The rear casters hang on a beam that tilts 3° each way. Two springs keep it level, and each needs a part that carries the spring and holds its preload.

Heights are from the base plate's top. The beam's pad lies from 62 to 70 mm and has a 10.5 mm hole, 70 mm from the beam's pivot. The spring goes under the pad: 30 mm outside, 20 mm inside, 60 mm free, 74 N/mm, fitted at 50 mm. With the beam level, the part should just touch the plate without pushing on it. When the pad sinks it must push at once, and it must stop the pad solidly after 6 mm. When the pad rises it lifts away.

A sheet frame lies 92 mm above the plate. The preload must be adjustable from above. Floor water gets in. Make 600 a year.

Preload is 10 × 74 = 740 N, and 1,184 N at the solid stop. These are small forces for steel, so free-cutting bar is enough. It turns and threads quickly, and zinc protects it.

The 30 mm foot ends at 12 mm, which leaves the spring its 50 mm below the pad. A 19 mm guide runs inside the coils up to 56 mm, where its shoulder stops the pad after 6 mm. A 10 mm stem passes the pad and ends at 84 mm. Its M10 thread takes a lock nut on top of the pad, which holds the preload.

The pad tilts while the plunger stands upright. The 0.5 mm of play over 8 mm of hole allows 3.6°. Underneath, only an 8 mm sole touches the plate, and the rest of the foot rises 1 mm to its rim, so the plunger can rock. A 5 mm cross hole in the foot takes a bar to hold it while the nut is set.

The model, in CadQuery:

```python
"""Plunger. Stands on the base plate, at z = 0, and carries a spring. Its nut holds the preload against the pad, so that it lifts off as the beam rises;
it is held by a tommy bar while the nut is set on a level floor, until the sole just touches."""

import cadquery as cq

LEAD_IN = 0.5
BASE_Z = 20
BASE_T = 8
DECK = BASE_Z + BASE_T
CASTER_H = 90
SPRING_D = 30
SPRING_WIRE = 5
SPRING_L = 50
PLUNGER_D = 10
PLUNGER_TOP = 112
PLUNGER_TRAVEL = 6
PLUNGER_SOLE = (8, 1)
TOMMY = (5, 6)


def turned(*points):
    """A solid of revolution about z from (radius, z) points."""
    return cq.Workplane("XZ").polyline(points).close().revolve(360, (0, 0, 0), (0, 1, 0))


PLUNGER_FOOT, PLUNGER_GUIDE = CASTER_H - SPRING_L - DECK, (SPRING_D - 2 * SPRING_WIRE - 1, CASTER_H - PLUNGER_TRAVEL - DECK)

foot, guide, stem, shoulder, top = SPRING_D / 2, PLUNGER_GUIDE[0] / 2, PLUNGER_D / 2, PLUNGER_GUIDE[1], PLUNGER_TOP - DECK
blank = turned((0, 0), (PLUNGER_SOLE[0] / 2, 0), (foot, PLUNGER_SOLE[1]), (foot, PLUNGER_FOOT), (guide, PLUNGER_FOOT), (guide, shoulder - LEAD_IN), (guide - LEAD_IN, shoulder),
               (stem, shoulder), (stem, top - 1), (stem - 1, top), (0, top))
tommy_hole = cq.Workplane("YZ").center(0, TOMMY[1]).circle(TOMMY[0] / 2).extrude(foot, both=True)
plunger = blank.cut(tommy_hole)

result = plunger
```
